A mower's wheel turns round this fixed axle, with its motor inside.

Datum: z along the axis, outward, 0 at the inner bearing's inner face.

- Bearings: 17 x 35 x 10 at z = 0 to 10, and 15 x 32 x 9 at z = 32 to 41. Their inner rings slide on, with 0.2 mm end play. A lip seal for 17 mm runs at z = -7.5 to -0.5.
- Stator carrier: bore 20 mm, z = 20 to 31, pressed on, with a 3 x 3 x 10 key. Peak torque 9 N m.
- Housing: bore 17.15 mm from z = -36 to -13, with a lead-in outside that, sealed by an O-ring of 1.5 mm cord at z = -24.
- A clamp plate 28 mm wide, centred at z = -52 with its face 6.5 mm above the axis, must stop turning and sliding.
- Three 1.7 mm wires and a 2.4 mm lead come through a window in the carrier, in line with its key. They enter the axle from above at z = 15, in an insulating sleeve 7.5 mm across and 7 mm long, and leave at the inner end.
- Load: 530 N across, at z = 25. Wet surroundings.
- 200,000 a year.

Four leads have to pass through the axle, which the wheel's load bends most where it enters the housing. A bore of 8 mm takes them. It ends at z = 20.5, so the keyway and the outer bearing's seat lie over solid metal. A 7.5 mm cross hole opens it inside the 22 mm collar, the thickest place.

At the housing's mouth the bending moment is 530 N x 38 mm. Even if all of it reached the O-ring groove, 14.7 mm across, it would give 20,100 / 285 = 71 MPa. Stainless 303 carries that, resists rain, though it pits sooner than 304 in a wet crevice, and cuts freely, which counts at 200,000 a year. I turn it from bar in two set-ups and grind the seats of bearings and seal.

Bare, the seal's track would be too soft: 303 stays under 30 HRC and can't be quenched harder, where a lip seal wants at least 45 HRC, and grit under the lip would score it. So the track from z = -9 to 0 gets hard chrome of about 900 HV, well over 60 HRC. I turn it to 16.92 mm there, and the plater activates the steel first, or the chrome would peel. Grinding then leaves 0.03 mm of chrome and brings the track to 16.98 mm, the same as the inner bearing's seat, so that this bearing still slides over it.

The collar is also the shoulder for the inner bearing and the carrier. At the inner end a notch 28.2 mm long takes the clamp plate. Its flat stops rotation and its ends stop sliding, with 2.5 mm of wall left over the bore.

The model, in OpenSCAD:

```openscad
// Axle. Fixed hollow axle; the motor's lead runs through it.

$fn = 96;
eps = 0.01;

WHEEL_Y = 178;
CLAMP_Y = 126;
CLAMP_SIZE = [47, 28, 4];
AXLE_D = 17;
AXLE_BORE = 8;
AXLE_END = -70;
AXLE_FLAT = 6.5;
AXLE_SEAT = 20;
AXLE_COLLAR = 22;
SEAT_Z = 20;
TIP_D = 15;
TIP_Z = 32;
AXLE_RING_Z = -24;
INNER_BEARING = [17, 35, 10, 22.8];
OUTER_BEARING = [15, 32, 9, 20.4];
AXLE_KEY = [3, 3, 10];  // DIN 6885 A
KEYWAY = [1.8, 1.4];  // its depth in axle and carrier

RIM_END = TIP_Z + OUTER_BEARING[2];
AXLE_GROOVE = [14.7, 2];
AXLE_HOLE = 7.5;
AXLE_HOLE_Z = 15;
KEY_Z = SEAT_Z + AXLE_KEY[2] / 2 + 0.5;
KEY_FLOOR = AXLE_SEAT / 2 - KEYWAY[0];
PRESS = 0.03;  // the stator's seat
SLIP = 0.02;  // the seats of the standing inner rings
END_FLOAT = 0.2;  // the wheel's play along the axle

// (radius, z) from the inner end to the tip
function axle_profile() =
    let (
        r = (AXLE_D - SLIP) / 2,
        collar = AXLE_COLLAR / 2,
        seat = (AXLE_SEAT + PRESS) / 2,
        tip = (TIP_D - SLIP) / 2,
        shoulder = TIP_Z - END_FLOAT
    ) [
        [r - 0.8, AXLE_END],
        [r, AXLE_END + 2],
        [r, INNER_BEARING[2]],
        [collar, INNER_BEARING[2]],
        [collar, SEAT_Z],
        [seat, SEAT_Z],
        [seat, TIP_Z - 1],
        [seat - 0.4, shoulder],
        [tip, shoulder],
        [tip, RIM_END - 0.6],
        [tip - 0.6, RIM_END]
    ];

module body() {
    rotate_extrude()
        polygon(concat(
            [[AXLE_BORE / 2, AXLE_END]],
            axle_profile(),
            [
                [0, RIM_END],
                [0, AXLE_HOLE_Z + 5.5],
                [AXLE_BORE / 2, AXLE_HOLE_Z + 4]
            ]
        ));
}

module ring_groove() {
    rotate_extrude()
        translate([AXLE_GROOVE[0] / 2, AXLE_RING_Z - AXLE_GROOVE[1] / 2])
            square([4, AXLE_GROOVE[1]]);
}

module clamp_flat() {
    translate([0, AXLE_FLAT + 5, CLAMP_Y - WHEEL_Y])
        cube([2 * AXLE_D, 10, CLAMP_SIZE[1] + 0.2], center = true);
}

module lead_hole() {
    translate([0, 0, AXLE_HOLE_Z])
        rotate([-90, 0, 0])
            cylinder(d = AXLE_HOLE, h = AXLE_D);
}

module key_slot() {
    translate([0, KEY_FLOOR, KEY_Z])
        rotate([-90, 0, 0])
            linear_extrude(AXLE_KEY[1] + eps)
                hull()
                    for (s = [-1, 1])
                        translate([0, s * (AXLE_KEY[2] - AXLE_KEY[0]) / 2])
                            circle(d = AXLE_KEY[0]);
}

// The seal's track, z = -9 to 0, is hard chrome 0.03 thick, ground to the drawn diameter
difference() {
    body();
    ring_groove();
    clamp_flat();
    lead_hole();
    key_slot();
}
```
